Closing the back end of a clamp's air cylinder, this cap is held by four 3/8 inch tie bolts on a 70.1 mm square and sees 6 bar. The datum is the face on which the tube ends (82.55 mm bore, 88.9 mm outside), sealed by a 78 × 2.5 mm O-ring in that bore. The returning piston must stop 7.65 mm above the datum on a polyurethane washer, 63.5 × 41.3 × 4.8 mm, while a 27 mm nut and the rod's tail stand up to 3.5 mm below the piston. Air comes from one side through a 1/2 inch taper pipe fitting that screws in 13.2 mm, and the cap must slow the piston to about 0.25 m/s. Its sides must stay within the clamp's 114 mm square foot. 2,000 are needed a year.

Square aluminium bar, 95.25 mm across, covers the tie bolts with 7.6 mm of wall and stays inside the foot. It is milled and black anodised.

The port sets the height. Its parallel thread is 20.96 mm across, and a 28.6 mm block leaves 3.8 mm on either side of it. The thread is 19.5 mm deep, more than the fitting needs. Behind it a 3.2 mm hole leads to the middle and throttles the air both ways; the speed is to be tested.

An 82.4 mm spigot, 6.35 mm high, centres the tube. Its groove has a 78.6 mm root, which squeezes the O-ring by 21%. The washer is glued into a seat 63.7 mm across and 3.5 mm deep, so it stands 1.3 mm above the spigot, at the required 7.65 mm. A central pocket, 38.1 mm across and 27 mm deep, leads the air from that hole to the piston. The nut and the rod's tail stay inside the washer's hole. The pocket leaves an 8 mm floor.

CAD program (CadQuery, mm):

```python
"""Rear cap."""

from math import radians, tan
import cadquery as cq

PORT = (20.955, 1.814)
TIE_AT = 35.05
BREAK = 0.5
BORE = 82.55
BLOCK_W = 95.25
CAP_H = 28.6
TIE_HOLE = 9.9
PORT_AT = 14.3  # from the face toward the tube
PORT_TAP, PORT_DRILL = 19.5, (18.653, 22.5)
THROTTLE = 3.2  # behind the port; it holds the piston to about 0.25 m/s
SPIGOT_D, SPIGOT_H, SPIGOT_GROOVE = 82.4, 6.35, (78.6, 1.5, 3.175)  # groove: root, start, width
POCKET_D, POCKET_DEPTH = 38.1, 27
BUMPER_SEAT = (63.7, 3.5)


def tapped_hole(thread, length, drill):
    """The room of a blind tapped hole running along +X from the origin; drill is its diameter and full depth."""
    r, depth = drill[0] / 2, drill[1]
    return (
        cq.Workplane("XY")
        .polyline([(0, 0), (depth + r * tan(radians(20)), 0), (depth, r), (length, r), (length, thread[0] / 2), (0, thread[0] / 2)])
        .close()
        .revolve(360, (0, 0), (1, 0))
    )


def groove(root, start, width, mouth):
    return cq.Workplane("XY", origin=(0, 0, start)).circle(mouth / 2).circle(root / 2).extrude(width)


def end_block(height):
    """Z = 0 is the face toward the tube; the spigot stands above it and the port looks along -X."""
    block = (
        cq.Workplane("XY")
        .box(BLOCK_W, BLOCK_W, height, centered=(True, True, False))
        .translate((0, 0, -height))
        .edges("#Z")
        .chamfer(BREAK)
    )
    spigot = cq.Workplane("XY").circle(SPIGOT_D / 2).extrude(SPIGOT_H).faces(">Z").edges().chamfer(BREAK)
    port = tapped_hole(PORT, PORT_TAP, PORT_DRILL).translate((-BLOCK_W / 2, 0, -PORT_AT))
    throttle = (
        cq.Workplane("YZ", origin=(-BLOCK_W / 2, 0, -PORT_AT))
        .circle(THROTTLE / 2)
        .extrude(BLOCK_W / 2)
    )
    return (
        block.union(spigot)
        .cut(groove(*SPIGOT_GROOVE, BORE))
        .faces(">Z")
        .workplane(origin=(0, 0, 0))
        .hole(POCKET_D, POCKET_DEPTH)
        .rarray(2 * TIE_AT, 2 * TIE_AT, 2, 2)
        .hole(TIE_HOLE)
        .cut(port)
        .cut(throttle)
    )


result = (
    end_block(CAP_H)
    .faces(">Z")
    .workplane(origin=(0, 0, 0))
    .hole(*BUMPER_SEAT)
)
```
